- Seat for a 14 kg battery pack in a mobile robot. The pack slides in from the rear by hand and must not lift or shift on bumps.
- Datum: the plane of the four supports and the pack's front face; x runs rearward. The whole seat slopes 5°, rear end low.
- Supports: M5 threads at x = 90 and 430, y = ±84 mm.
- Pack: 545 x 200 x 75 mm over all, on two runners 20 wide at y = ±65 that hold its body 3.5 off the floor, with a tapered nose. In front it rests on a foam pad, 3 mm thick when squeezed.
- A lock cam, 19 wide, pulls rearward on this part at x = 539. Locked, it reaches up to 4 mm below the support plane; unlocked, its top is 18.5 below.
- A fuse board lies underneath, centred at x = 385. With the pack out, a hand must reach it.
- Indoors, dry. 500 a year.

The pack needs a floor, two sides, a front stop, something over its edges and a catch for the lock. One 3 mm sheet of S235, laser cut, bent and zinc plated, gives all of them.

The sides leave 1 mm beside the pack. They are 16 mm high along the front. From x = 230 to 530 they rise and turn in over the pack, 1.5 mm above it and 10 mm over each edge, so it can't jump. The front flange stands 3 mm ahead of the pack, which is the squeezed foam's thickness.

At the rear the floor bends down into a lip 13 mm deep. The cam overlaps it by 9 mm when locked and passes under it when open. The runners ride in over the bend, so they meet no cut edge.

A 130 x 100 mm window gives access to the fuses. The floor beside it still carries the pack at 137 x 340 / 8 / 162 = 36 MPa, with the sides' stiffness ignored.

The model, in CadQuery:

```python
"""Battery shelf, drawn level. The pack's front face is at x = -250, and the plane of the supports at z = 149."""

import cadquery as cq

shelf_z = 149
shelf_t = 3
battery_size = (545, 200, 75)
battery_rear = 295
battery_front = battery_rear - battery_size[0]
shelf_screws = [(x, y) for x in (-160, 180) for y in (-84, 84)]
shelf_end, lip_low, lip_half, fuse_window = 292, 136, 92, ((85, 215), (-50, 50))
hold_down_start, hold_down_y, hold_down_gap = -20, 90, 1.5
cushion_fitted = 3
stop_face = battery_front - cushion_fitted
clear = {3: 3.4, 4: 4.5, 5: 5.5, 6: 6.6, 8: 9, 10: 11}


def block(xs, ys, zs):
    (x0, x1), (y0, y1), (z0, z1) = xs, ys, zs
    return cq.Workplane("XY", origin=(x0, y0, z0)).box(x1 - x0, y1 - y0, z1 - z0, centered=False)


def angle(corners, outer, inner, half_width):
    """A sheet with one bend, from its section in x and z; outer and inner are the bend's corners."""
    return (
        cq.Workplane("XZ")
        .polyline(corners)
        .close()
        .extrude(half_width, both=True)
        .edges(cq.selectors.NearestToPointSelector((outer[0], 0, outer[1])))
        .fillet(2 * shelf_t)
        .edges(cq.selectors.NearestToPointSelector((inner[0], 0, inner[1])))
        .fillet(shelf_t)
    )


y, front, z = battery_size[1] / 2 + 1 + shelf_t, stop_face - shelf_t, shelf_z
top = z + battery_size[2] + hold_down_gap + 2 * shelf_t  # rails over the pack's edges hold it down
start, end = front + 8, shelf_end - 12

shelf = (
    block((start, end), (-y, y), (z, top))
    .edges("|X")
    .fillet(2 * shelf_t)
    .faces("<X or >X")
    .shell(-shelf_t)
    .cut(block((start, end), (-hold_down_y, hold_down_y), (top - shelf_t, top)))
    .cut(block((start, hold_down_start), (-y, y), (z + 16, top)))
)

# the pack's front stop
stop = angle(
    [(front, z + 33), (front, z), (0, z), (0, z + shelf_t), (stop_face, z + shelf_t), (stop_face, z + 33)],
    (front, z),
    (stop_face, z + shelf_t),
    70,
)

# the lock's catch; the runners ride in over its bend
lip_face = shelf_end - shelf_t
catch = angle(
    [(0, z), (lip_face, z), (lip_face, lip_low), (shelf_end, lip_low), (shelf_end, z + shelf_t), (0, z + shelf_t)],
    (shelf_end, z + shelf_t),
    (lip_face, z),
    lip_half,
)

# with the pack out, a hand reaches the fuses
window = block(*fuse_window, (z, z + shelf_t)).edges("|Z").fillet(10)

screw_holes = (
    cq.Workplane("XY", origin=(0, 0, z))
    .pushPoints(shelf_screws)
    .circle(clear[5] / 2)
    .extrude(shelf_t)
)

result = shelf.union(stop).union(catch).cut(window).cut(screw_holes)
```
